At the front of a flooded underwater robot, one frame must centre the 200 mm pressure tube in the skin, and stop the tube, about 26 kg with its contents, from sliding forward when the robot hangs nose-down. From the centre of the tube's front face, with x aft, y to starboard and z up, four 10 mm rods with M6 threads start at (0, ±118, −5) and (0, ±42, −105), the face has M5 threads on a 188 mm circle 30° below level on both sides, and a 0.25 kg sonar of 66 mm hangs with its top at (81, 22, −143) from four M4 threads at ±18 mm. The skin's inner face lies about 157 mm to each side, 102 above and 162 below, its panels and two light strips need fixing here, the strips' cables and the sonar's run forward near (0, ±118, −50) and (0, 78, −109), and an arm's recess 52 to 103 mm to port, below z −112, must stay clear; 20 a year, in sea water.

A ring that fits a curved skin outside and a round tube inside suits powder printing in PA12, which doesn't corrode.

A 9 mm web stands ahead of the tube. Its opening is 176 mm, so it overlaps the tube's face by 12 mm all round and takes the 26 × 9.81 = 255 N directly. Two M5 screws clock and hold the tube. Their 5.5 mm holes leave 3.2 mm to the opening.

Behind the web a hoop of 201 mm bore and 3 mm wall guides the tube over 43 mm. Powder printing holds about ±0.3%, which is 0.6 mm on this bore, so the tightest still has 0.4 mm of play; a bore of 200.3 mm could come out 0.3 mm too small for the tube. The widest would let the tube sit 0.8 mm off centre, but the M5 screws, with 0.25 mm of play each way, hold it closer. A 3.4 mm rim follows the skin. At the crown there is no room for both, and they run into one.

The rods bolt to the web with M6. Skin screws go into heat-set inserts in 9 mm bosses, and two tongues take the light strips. The sonar hangs from a 6 mm shelf with a 6 mm gusset; its moment is only 0.25 × 9.81 × 0.081 = 0.2 N m. The arm's recess is cut out of rim and web.

CAD program (CadQuery, mm):

```python
"""Front frame. x runs aft from the robot's nose, y to starboard, z up; the centre of the tube's front face is at (271, 0, 45)."""

import math
import cadquery as cq

HULL = [(-4, 38, -36, 39, 2.1, 2.1, 2), (0, 67, -44, 47, 2.1, 2.1, 2), (8, 93, -53, 56, 2.1, 2.1, 2), (20, 113, -61, 66, 2.1, 2.1, 3),
        (45, 133, -73, 83, 2.1, 2.1, 3), (90, 147, -88, 105, 2.1, 2.1, 5), (160, 155, -105, 128, 2.1, 2.05, 7), (260, 160, -120, 149, 2.15, 2, 10),
        (400, 165, -129, 165, 2.15, 2.1, 12), (560, 167, -128, 172, 2.15, 2.25, 14), (720, 163, -121, 171, 2.15, 2.3, 14), (880, 153, -111, 163, 2.15, 2.3, 14),
        (1040, 134, -98, 146, 2.15, 2.25, 14), (1180, 111, -81, 121, 2.1, 2.15, 11), (1300, 86, -62, 94, 2.1, 2.1, 8), (1380, 64, -48, 70, 2.05, 2.05, 5),
        (1436, 41, -39, 43, 2, 2, 2)]
MIDDLE = (4, 14)  # the rows that this part of the skin is lofted through
SKIN = 3
BOND = 0.1
STRIP_FROM = 278
STRIP_Z = 3
STRIP_END = 13
FORE_SCREWS, BELLY_SCREWS = [(296, 78), (307, 72)], [(290, -58)]
STRIP_SEAT = 5.5
TUBE_D = 200
TUBE_PLAY = 1  # of the tube in the hoop; printing can take 0.6 of it
TUBE_FROM = 285
TUBE_Z = 45
CAP_FLANGE = 14
CLOCK_SCREWS = (188, (30, 150))
HULL_FRONT = TUBE_FROM - CAP_FLANGE
FRONT_FRAME = (262, 314)
RIM = 3.5
BOSS = 9
RAILS = [(118, 40), (-118, 40), (42, -60), (-42, -60)]
CABLE_WAYS = [(118, -8, 26), (-118, -8, 26), (78, -62, 26)]
DOPPLER_AT = (352, 22, -98)
BAY_CEILING = -71
BAY = [(264, -56), (264, -92), (360, -106), (360, -56)]  # the fore end of the recess that the arm lies in
BAY_CORNER = 12
CLEAR = {4: 4.5, 5: 5.5, 6: 6.6}


def section(x, half, z0, z1, n, mid, count=12):
    """The outline across X at x: half as wide to each side at height mid, z0 to z1 high; n says how full it is above and below."""
    edges = []
    for high, power in zip((z1 - mid, z0 - mid), n):
        turns = [k * math.pi / 400 for k in range(401)]
        rise = [abs(math.sin(t)) ** (2 / power) if 0 < k < 400 else 0 for k, t in enumerate(turns)]
        fine = [cq.Vector(x, half * math.copysign(abs(math.cos(t)) ** (2 / power), math.cos(t)), mid + high * r) for t, r in zip(turns, rise)]
        run = [0]
        for a, b in zip(fine, fine[1:]):
            run.append(run[-1] + (b - a).Length)
        points = [fine[0]]
        for k in range(1, count):
            s = run[-1] * k / count
            i = sum(r <= s for r in run) - 1
            points.append(fine[i] + (fine[i + 1] - fine[i]) * ((s - run[i]) / (run[i + 1] - run[i])))
        points.append(fine[-1])
        ways = [cq.Vector(0, 0, way * high).normalized() * (run[-1] / count) for way in (1, -1)]
        edges.append(cq.Edge.makeSpline(points, tangents=ways, parameters=list(range(count + 1)), scale=False))
    return cq.Wire.assembleEdges(edges)


def even(rows, count=24):
    """Rows at even steps, on curves that pass through the given ones and never overshoot them."""
    steps = [math.hypot(b[0] - a[0], max(abs(v - u) for u, v in zip(a[1:4], b[1:4]))) for a, b in zip(rows, rows[1:])]
    rates = [[(v - u) / h for u, v in zip(a, b)] for a, b, h in zip(rows, rows[1:], steps)]
    slopes = [rates[0], *([2 * p * q / (p + q) if p * q > 0 else 0 for p, q in zip(a, b)] for a, b in zip(rates, rates[1:])), rates[-1]]
    out = []
    for i in range(count):
        s, k = i * sum(steps) / (count - 1), 0
        while k < len(steps) - 1 and s > steps[k]:
            s, k = s - steps[k], k + 1
        t, h = s / steps[k], steps[k]
        out.append([(1 + 2 * t) * (1 - t) ** 2 * a + t * (1 - t) ** 2 * h * p + t * t * (3 - 2 * t) * b + t * t * (t - 1) * h * q
                    for a, b, p, q in zip(rows[k], rows[k + 1], slopes[k], slopes[k + 1])])
    return out


def skin(wall=0.0):
    """The smooth body of the hull, or what lies inside a wall of that thickness."""
    rows, wires = even(HULL[MIDDLE[0]:MIDDLE[1]]), []
    for k, (x, half, bottom, top, above, below, mid) in enumerate(rows):
        a, b = rows[max(k - 1, 0)], rows[min(k + 1, len(rows) - 1)]
        side, under, over = (wall * math.hypot(1, (b[i] - a[i]) / (b[0] - a[0])) for i in (1, 2, 3))
        wires.append(section(x, half - side, bottom + under, top - over, (above, below), mid))
    return cq.Solid.makeLoft(wires)


def span(x, y=(-300, 300), z=(-300, 300)):
    """A block between the given limits."""
    return cq.Workplane().box(x[1] - x[0], y[1] - y[0], z[1] - z[0], centered=False).translate((x[0], y[0], z[0]))


hull = skin()


def on_skin(x, z, side):
    """The plane that touches the skin, facing out. side: -1 for port, 1 for starboard."""
    ray = cq.Edge.makeLine(cq.Vector(x, 0, z), cq.Vector(x, side * 300, z))
    hit = max(ray.intersect(hull).Vertices(), key=lambda v: side * v.Center().y)
    face = min(hull.Faces(), key=lambda f: f.distance(hit))
    normal = face.normalAt(hit.Center())
    normal = normal if normal.y * side > 0 else normal * -1
    return cq.Plane(hit.Center(), cq.Vector(1, 0, 0) - normal * normal.x, normal)


def bore(on, z, d, depth):
    """A round body that goes down from height z above a plane."""
    return cq.Solid.makeCylinder(d / 2, depth, on.toWorldCoords((0, 0, z - depth)), on.zDir)


def lofted_bore(on, z, d, depth):
    """In a lofted face, bores are spline bodies too."""
    return bore(on, z, d, depth).transformGeometry(cq.Matrix())


def disc(d, x0, x1):
    """A cylinder on the tube's axis."""
    return cq.Workplane("YZ", origin=(x0, 0, TUBE_Z)).circle(d / 2).extrude(x1 - x0)


def strip_screw(side):
    """The level plane of the screw in a strip's end cap."""
    on = on_skin(STRIP_FROM + STRIP_END / 2, STRIP_Z, side)
    normal = cq.Vector(on.zDir.x, on.zDir.y, 0).normalized()
    return cq.Plane(on.origin, cq.Vector(1, 0, 0) - normal * normal.x, normal)


front, back = FRONT_FRAME
web = HULL_FRONT - front
screws = [on_skin(x, z, side) for x, z in FORE_SCREWS + BELLY_SCREWS for side in (-1, 1)]

# A ring frame: a rim under the skin, a hoop round the tube, a web between them, bosses for the skin's screws
room = (
    cq.Workplane(obj=skin(SKIN + RIM))
    .intersect(span((front - 1, back + 1)))
    .cut(span((front, HULL_FRONT)))
    .cut(disc(TUBE_D + 2 * RIM, HULL_FRONT - 1, back + 2))
)
for screw in screws:
    room = room.cut(lofted_bore(screw, 0, BOSS, 12))

frame = (
    cq.Workplane(obj=skin(SKIN + BOND))
    .intersect(span(FRONT_FRAME))
    .cut(room)
    .cut(disc(TUBE_D + TUBE_PLAY, HULL_FRONT, back + 1))
    .cut(disc(TUBE_D - 24, front - 1, HULL_FRONT + 1))
    .cut(cq.Workplane("YZ", origin=(front, 0, 0)).pushPoints(RAILS).circle(CLEAR[6] / 2).extrude(web))
)
for y, z, d in CABLE_WAYS:
    frame = frame.cut(cq.Workplane("YZ", origin=(front, y, z)).circle(d / 2).extrude(web))

# Holes for the heat-set inserts of the skin's screws
for screw in screws:
    frame = frame.cut(lofted_bore(screw, -SKIN + 0.5, 4, 7.5))

# Grooves for the strips
frame = frame.cut(span((STRIP_FROM - 1, back + 1), (-250, 250), (STRIP_Z - 6, STRIP_Z + 6)).cut(skin(SKIN + RIM + 1.5)))

# Shelf and its gusset
x, y, z = DOPPLER_AT
frame = frame.union(span((HULL_FRONT - 1, x + 26), (y - 26, y + 26), (z, z + 6)))
frame = frame.union(
    cq.Workplane("XZ", origin=(0, y + 3, 0))
    .polyline([(HULL_FRONT - 1, z + 5), (x - 10, z + 5), (HULL_FRONT - 1, z + 36)])
    .close()
    .extrude(6)
)
frame = frame.cut(cq.Workplane(origin=DOPPLER_AT).rect(36, 36, forConstruction=True).vertices().circle(CLEAR[4] / 2).extrude(6))
frame = frame.cut(cq.Workplane(origin=DOPPLER_AT).circle(14 / 2).extrude(6))

# The two M5 screws on the tube's front face
clock_places = [(CLOCK_SCREWS[0] / 2 * math.cos(math.radians(a)), -CLOCK_SCREWS[0] / 2 * math.sin(math.radians(a))) for a in CLOCK_SCREWS[1]]
frame = frame.cut(cq.Workplane("YZ", origin=(front, 0, TUBE_Z)).pushPoints(clock_places).circle(CLEAR[5] / 2).extrude(web))

bay_room = (
    cq.Workplane(origin=(0, 0, -200))
    .polyline(BAY)
    .close()
    .offset2D(SKIN + 1, "intersection")
    .extrude(BAY_CEILING + SKIN + 0.5 + 200)
    .edges("|Z and <X")
    .fillet(BAY_CORNER + SKIN + 1)
)
frame = frame.cut(bay_room)

# The two tongues that the strips' end caps are screwed to
for side in (-1, 1):
    screw = strip_screw(side)
    tongue = cq.Workplane(screw).workplane(offset=-14).center(-6, 0).rect(22, 24).extrude(14 - STRIP_SEAT)
    frame = frame.union(tongue).cut(bore(screw, -STRIP_SEAT, 4, 7))

result = frame
```
